- Grips a 6 mm plastic tube in a push-in air fitting: lets it in, stops it pulling out, and frees it when a collar is pressed.
- It lies in a 9.2 mm bore, in a gap 0.35 mm long between a seat behind and a guide sleeve in front. The guide's end face starts at 8.5 mm diameter.
- Behind the seat there is free room 8.4 mm across and 2.2 mm long.
- The collar's nose is 6.8 mm across at its tip and rests about level with the gap. It moves 0.8 mm inward and must then hold the grip off the tube.
- Thumb force on the collar: 30 N at most.
- Air pushes the tube out with 30 N (28.3 mm² x 1.05 MPa); people also tug at it.
- Dry air, -10 to 50 °C, with tubes changed from time to time.
- 200,000 a year, ten to each manifold.

One flat ring with bent teeth does all three jobs, and a progressive die makes it quickly from 0.15 mm spring-hard stainless strip.

Eight teeth, 1.5 mm wide, lean 50° inward from the rim. The middles of their tips bite 0.12 mm into a 6 mm tube. An entering tube pushes them open; a pull drives them in as struts. The tips sit about 1.2 mm behind the rim's front and 1.4 to 1.6 mm inside its bearing on the guide. They therefore lock if the edge grips with about 0.8 of its pressing force. This is the least certain point, and first samples need a pull test.

The teeth are too short to flex much, so the narrow rim is the spring. At 0.15 mm thick in a 0.35 mm gap, it has 0.2 mm of play and can roll as the tube or collar lifts the teeth.

In the flat strip, 0.5 mm slots remain between the tips, enough for a punch.

CAD program (CadQuery, mm):

```python
"""Outlet gripper. Its teeth are struts that a pull drives into the tube. The rim is their spring: it rolls as the tube or the collar lifts them."""

from math import cos, radians, sin
import cadquery as cq

TUBE = 6
SLEEVE = 7.8
GUIDE = 9.2
GRIP_T = 0.15
GRIP_R = 0.6
GRIP_PLAY = 0.05
BITE = 0.12
TEETH = 8
TOOTH_ANGLE = 50
TOOTH_W = 1.5


def tooth_sizes():
    """Radius of a tooth's root, and the length of its blade."""
    root, angle = SLEEVE / 2 + 0.3, radians(TOOTH_ANGLE)
    blade = (root - (GRIP_R + GRIP_T) * sin(angle) - TUBE / 2 + BITE) / cos(angle)
    return root, blade


def at_tooth(k, x, y):
    angle = radians(360 * (k + 0.5) / TEETH)
    return x * cos(angle) - y * sin(angle), x * sin(angle) + y * cos(angle)


root, blade = tooth_sizes()
knuckle = GRIP_R + GRIP_T
flat = (
    cq.Workplane("XY")
    .box(blade, TOOTH_W, GRIP_T, centered=(False, True, False))
    .translate((root - blade, 0, 0))
    .rotate((root, 0, knuckle), (root, 1, knuckle), TOOTH_ANGLE)
)
tooth = (
    cq.Workplane("YZ", origin=(root, 0, 0))
    .rect(TOOTH_W, GRIP_T, centered=(True, False))
    .revolve(TOOTH_ANGLE, (0, knuckle), (1, knuckle))
    .union(flat)
)

gripper = (
    cq.Workplane("XY")
    .circle((GUIDE - GRIP_PLAY) / 2)
    .polyline([at_tooth(k, root, s * TOOTH_W / 2) for k in range(TEETH) for s in (-1, 1)])
    .close()
    .extrude(GRIP_T)
)
for k in range(TEETH):
    gripper = gripper.union(tooth.rotate((0, 0, 0), (0, 0, 1), 360 * (k + 0.5) / TEETH))

result = gripper
```
